- Body of a 20 mm square electric cylinder: guides the sliding nut, stops it turning and holds two switches. 800 a year.
- Datum: axis and rear face. Front face at 65.5 mm. Stay within the 20 mm square.
- Inside slide an 11.94 mm guide ring and two keys, 2.44 wide and 14.7 across, at the sides.
- Rear: a 12.98 mm motor nose enters 1.5, coaxial with the slide. M2 screws at (±7.5, ±4) enter 4.7; 2 mm dowels at (±3.5, -8) enter 3.
- Front: an 11.97 mm spigot enters 2. M2 screws at (±7.7, ±4) enter 5.5; a 2 mm dowel at (0, -8) enters 3.
- Four motor screws on a 15.4 square, heads 3.8, 8 long overall, enter sideways at the rear and are driven from the front through a 2.2 mm clear way.
- Switches: 4 mm round with a 2.8 wide top, at x = ±3.25, about 8.7 up, adjustable lengthwise. Each is jacked outward with 100 N, by a screw that stays at least 20 mm from the rear face.
- Thrust: 113 N both ways.

Two undercut grooves over the full length point to an extruded profile, in 6063-T6, sawn and finished at the ends.

The grooves are 4.15 mm round with a 3.4 mm mouth, which holds the 4 mm switch and passes its 2.8 mm top. The jacking force wedges the lips apart with 50 / tan 31.8° = 81 N each, so the outer rib is 1.275 mm thick at its neck. Its flank at 6.6 mm leaves 7.7 - 6.6 = 1.1 mm round the motor screw's axis, just the clear way asked. Over the rear 8.5 mm the motor screws' scallops thin this rib to 0.52 mm, so no switch may be jacked there; the jacking screws stay at least 20 mm from the rear face. Under each groove, 1.12 mm remains to the bore.

The 12 mm bore is reamed in one set-up with a 13 mm register, 1.7 deep, so nose and slide share an axis. The key channels, 2.5 wide and 15 across, are broached through and countersunk at the rear to lead the keys in. Scallops 3.9 mm in diameter and 8.5 long let the motor screws in from the side.

The part in FreeCAD (millimetres):

```python
"""Barrel."""

import math
import FreeCAD as App
import Part
from FreeCAD import Vector

FRAME = 20
EDGE = 0.2  # edge break
LEAD_IN = 0.3  # chamfer of bores and spigots
HOLE_PITCH = 15.4  # NEMA 8 hole square
TIE_HEIGHT = 8  # between the upper and lower screws that hold cap and flange to the barrel
M2 = 2
M2_PITCH = 0.4
M2_MOUTH = 2.3  # countersink of a tapped hole
DOWEL_D = 2  # m6, a snug fit in the barrel's H7 holes, and shut in by cap and flange
DOWEL_DEEP = 3  # in the barrel
DOWEL_DRILL = 1.85
DOWEL_DRILL_PAST = 0.6
DOWEL_DROP = 8  # below the axis
DOWEL_PITCH = 7
BARREL_L = 65.5
BORE = 12
GROOVE_D = 4.15  # round groove for SMC D-M9 switches
GROOVE_MOUTH = 3.4
GROOVE_PITCH = 6.5
GROOVE_UP = 8.6
RIB_HALF = 6.2  # half the width of the top's flat and of the bottom, between the corner reliefs
RIB_SHOULDER = 0.4  # rounds out from the top's flat, for a rib that can be extruded and still lets the motor screws' key pass
WING_HALF = 5.7  # half the height of the sides between the corner reliefs
RELIEF_R = 1.5
WING_R = 1
CHANNEL_W = 2.5  # key channels
CHANNEL_SPAN = 15
CHANNEL_MOUTH = 3.8  # countersink that leads the keys in
REGISTER_D = 13  # centres the motor's nose on the bore
REGISTER_DEEP = 1.7
HEAD_WAY_D = 3.9  # scallop in each corner relief at the rear, by which a motor screw goes in and out
HEAD_WAY_L = 8.5
BARREL_TAP = 6.3
BARREL_DRILL = 7.5
REAR_TIE_PITCH = 15  # across, between the rear screws
CORNER_HOLES = [(sx * HOLE_PITCH / 2, sy * HOLE_PITCH / 2) for sx, sy in ((-1, 1), (1, 1), (1, -1), (-1, -1))]
TIE_HOLES = [(x, math.copysign(TIE_HEIGHT / 2, y)) for x, y in CORNER_HOLES]
REAR_TIE_HOLES = [(math.copysign(REAR_TIE_PITCH / 2, x), y) for x, y in TIE_HOLES]
GROOVES = [(-GROOVE_PITCH / 2, GROOVE_UP), (GROOVE_PITCH / 2, GROOVE_UP)]
CAP_DOWEL = (0, -DOWEL_DROP)
FLANGE_DOWELS = [(-DOWEL_PITCH / 2, -DOWEL_DROP), (DOWEL_PITCH / 2, -DOWEL_DROP)]
CHANNEL_MOUTHS = [(-REGISTER_D / 2, 0), (REGISTER_D / 2, 0)]


def half_section(points):
    """Face of a turned outline, from (diameter, z) points."""
    outline = [Vector(d / 2, 0, z) for d, z in points]
    return Part.Face(Part.makePolygon(outline + outline[:1]))


def turned(points):
    """Solid turned about Z, from (diameter, z) points."""
    return half_section(points).revolve(Vector(0, 0, 0), Vector(0, 0, 1), 360)


def fillet_corners(solid, radius, chosen):
    """Round the lengthwise edges whose x and y are chosen."""
    edges = [e for e in solid.Edges
             if e.BoundBox.ZLength > BARREL_L - 0.01 and chosen(e.CenterOfMass.x, e.CenterOfMass.y)]
    return solid.makeFillet(radius, edges)


def barrel_profile():
    """The outside of the extruded profile: four corner reliefs and two switch grooves."""
    half = FRAME / 2
    top = RIB_HALF + RIB_SHOULDER
    right = [(RIB_HALF, -half), (RIB_HALF, -WING_HALF), (half, -WING_HALF),
             (half, WING_HALF), (top, WING_HALF), (top, half)]
    outline = [Vector(x, y, 0) for x, y in right] + [Vector(-x, y, 0) for x, y in reversed(right)]
    solid = Part.Face(Part.makePolygon(outline + outline[:1])).extrude(Vector(0, 0, BARREL_L))
    solid = fillet_corners(solid, RELIEF_R, lambda x, y: max(abs(x), abs(y)) < half - 0.01)
    solid = fillet_corners(solid, WING_R, lambda x, y: abs(x) > half - 0.01 or y < -half + 0.01)
    solid = fillet_corners(solid, RIB_SHOULDER, lambda x, y: y > half - 0.01)
    for x, y in GROOVES:
        solid = solid.cut(Part.makeCylinder(GROOVE_D / 2, BARREL_L, Vector(x, y, 0)))
        solid = solid.cut(Part.makeBox(GROOVE_MOUTH, GROOVE_D, BARREL_L, Vector(x - GROOVE_MOUTH / 2, y, 0)))
    return solid


def stepped_hole(d, deep, drill_d, drill_deep):
    """Countersunk hole with a narrower drilling past its end, from the origin up."""
    return turned([(0, 0), (M2_MOUTH, 0), (d, (M2_MOUTH - d) / 2), (d, deep),
                   (drill_d, deep), (drill_d, drill_deep), (0, drill_deep)])


barrel = barrel_profile()
barrel = barrel.cut(Part.makeBox(CHANNEL_SPAN, CHANNEL_W, BARREL_L, Vector(-CHANNEL_SPAN / 2, -CHANNEL_W / 2, 0)))
bore = [(0, 0), (REGISTER_D + 2 * EDGE, 0), (REGISTER_D, EDGE), (REGISTER_D, REGISTER_DEEP), (BORE + 2 * LEAD_IN, REGISTER_DEEP),
        (BORE, REGISTER_DEEP + LEAD_IN), (BORE, BARREL_L - LEAD_IN), (BORE + 2 * LEAD_IN, BARREL_L), (0, BARREL_L)]
barrel = barrel.cut(turned(bore))
for x, y in CHANNEL_MOUTHS:
    barrel = barrel.cut(Part.makeCone(CHANNEL_MOUTH / 2, 0, CHANNEL_MOUTH / 2, Vector(x, y, 0)))
for x, y in CORNER_HOLES:
    barrel = barrel.cut(Part.makeCylinder(HEAD_WAY_D / 2, HEAD_WAY_L, Vector(x, y, 0)))

screw_hole = stepped_hole(M2, BARREL_TAP, M2 - M2_PITCH, BARREL_DRILL)
dowel_hole = stepped_hole(DOWEL_D, DOWEL_DEEP, DOWEL_DRILL, DOWEL_DEEP + DOWEL_DRILL_PAST)
front = (BARREL_L, App.Rotation(Vector(1, 0, 0), 180))
rear = (0, App.Rotation())
for (z, turn), screws, dowels in ((front, TIE_HOLES, [CAP_DOWEL]), (rear, REAR_TIE_HOLES, FLANGE_DOWELS)):
    for hole, places in ((screw_hole, screws), (dowel_hole, dowels)):
        for x, y in places:
            barrel = barrel.cut(hole.transformed(App.Placement(Vector(x, y, z), turn).toMatrix()))

result = barrel.removeSplitter()
Part.show(result)
```
